An ankle servo must be fixed to the sole plate of a walking robot. Take the plate's upper face and the servo's axis as datums; the axis runs fore and aft, 14.5 mm above the plate. The case is 20 mm high, 39 mm between its end faces, and reaches 10 mm to one side of the axis and 30 mm to the other. Each end face has two free M2 threads 7 mm above the plate, 7.5 mm to the short side and 27.5 mm to the long side. A 12 mm boss round the axis stands 0.75 mm proud, and a 20 mm disc turns 3.2 mm off the face.

The plate has four holes, 10 mm apart fore and aft and 30 mm across, centred 10 mm to the long side. They are countersunk below for M2.5 screws that rise 4 mm above the plate. The servo stalls at 1.62 N m. A thousand a year, for dry rooms.

Only 4.5 mm lies between plate and case, and the screws already take 4 mm of it. A shallow U of 1.5 mm sheet leaves 3 mm under the case for 2 mm nuts, which go on before the servo.

Its flanges stand at the case's end faces, 39.3 mm apart inside, so the servo drops in and the screws close the gap. They are 10 mm high and 42 mm long. A 6.5 mm radius cut under the axis clears the boss by 0.5 mm. Flange and a 1 mm screw head together take 2.5 mm of the 3.2 mm below the disc.

At stall, the screws 35 mm apart carry 1.62 / 0.035 = 46 N at each pair, which has one M2 screw on each end face.

The material is 5052-H32, laser cut and bent twice. The flange holes begin less than 3 mm from the bend and would be pulled out of shape, so they are drilled afterwards in a jig.

The model, in build123d:

```python
"""Cradle. Carries the ankle servo on the foot; the ankle axis lies over y = -SERVO_MID."""

from build123d import *

SERVO_L, SERVO_W, SERVO_H = 40, 20, 39  # SERVO_H lies between the two mounting faces
SERVO_NOSE = 10  # from the axis to the near end
SERVO_MID = SERVO_L / 2 - SERVO_NOSE
MOUNT_SQUARE = 15
CASE_HOLE = 2.4
SMALL_HOLE = 2.9
SHEET = 2
CASE_PLAY = 0.3  # the case lies on one flange; the other is drawn before its screws spring it in
CRADLE_T, CRADLE_L, CRADLE_H, CRADLE_CORNER, CRADLE_RELIEF = 1.5, 42, 10, 1, 6.5
CRADLE_SPAN = SERVO_H + CASE_PLAY + 2 * CRADLE_T
CRADLE_GAP = 3  # under the servo, for the foot's nuts
FOOT_SCREW_X, FOOT_SCREW_Y = 10, 30  # pitches
ANKLE_H = SHEET + CRADLE_T + CRADLE_GAP + SERVO_W / 2


def grid(dx, dy, x=0, y=0):
    """The corners of a rectangle about (x, y)."""
    return [(x + i * dx / 2, y + k * dy / 2) for i in (-1, 1) for k in (-1, 1)]


CRADLE_PITCH = SERVO_L - SERVO_W + MOUNT_SQUARE
CRADLE_SCREW_Z = CRADLE_T + CRADLE_GAP + (SERVO_W - MOUNT_SQUARE) / 2


def u_section(span, height, thickness):
    """A bent U that stands on z = 0."""
    with BuildSketch(Plane.XZ) as section:
        with Locations((0, height)):
            RectangleRounded(span, 2 * height, 2 * thickness)
            RectangleRounded(span - 2 * thickness, 2 * (height - thickness), thickness, mode=Mode.SUBTRACT)
        Rectangle(span, height, align=(Align.CENTER, Align.MIN), mode=Mode.INTERSECT)
    return section.sketch


def arm_outline(width, height, corner):
    """An arm of a U seen along x, with its two free corners rounded."""
    with BuildSketch(Plane.YZ) as outline:
        if corner < width / 2:
            RectangleRounded(width, 2 * height, corner)
        else:
            SlotOverall(2 * height, width, rotation=90)
    return outline.sketch


with BuildPart() as cradle:
    extrude(u_section(CRADLE_SPAN, CRADLE_H, CRADLE_T), CRADLE_L / 2, both=True)
    extrude(arm_outline(CRADLE_L, CRADLE_H, CRADLE_CORNER), CRADLE_SPAN, both=True, mode=Mode.INTERSECT)
    with BuildSketch(Plane.YZ):
        with Locations((-SERVO_MID, ANKLE_H - SHEET)):
            Circle(CRADLE_RELIEF)  # clears the servo's bosses
        with Locations((-CRADLE_PITCH / 2, CRADLE_SCREW_Z), (CRADLE_PITCH / 2, CRADLE_SCREW_Z)):
            Circle(CASE_HOLE / 2)
    extrude(amount=CRADLE_SPAN, both=True, mode=Mode.SUBTRACT)
    with Locations(*grid(FOOT_SCREW_X, FOOT_SCREW_Y)):
        Hole(SMALL_HOLE / 2)

result = cradle.part
```
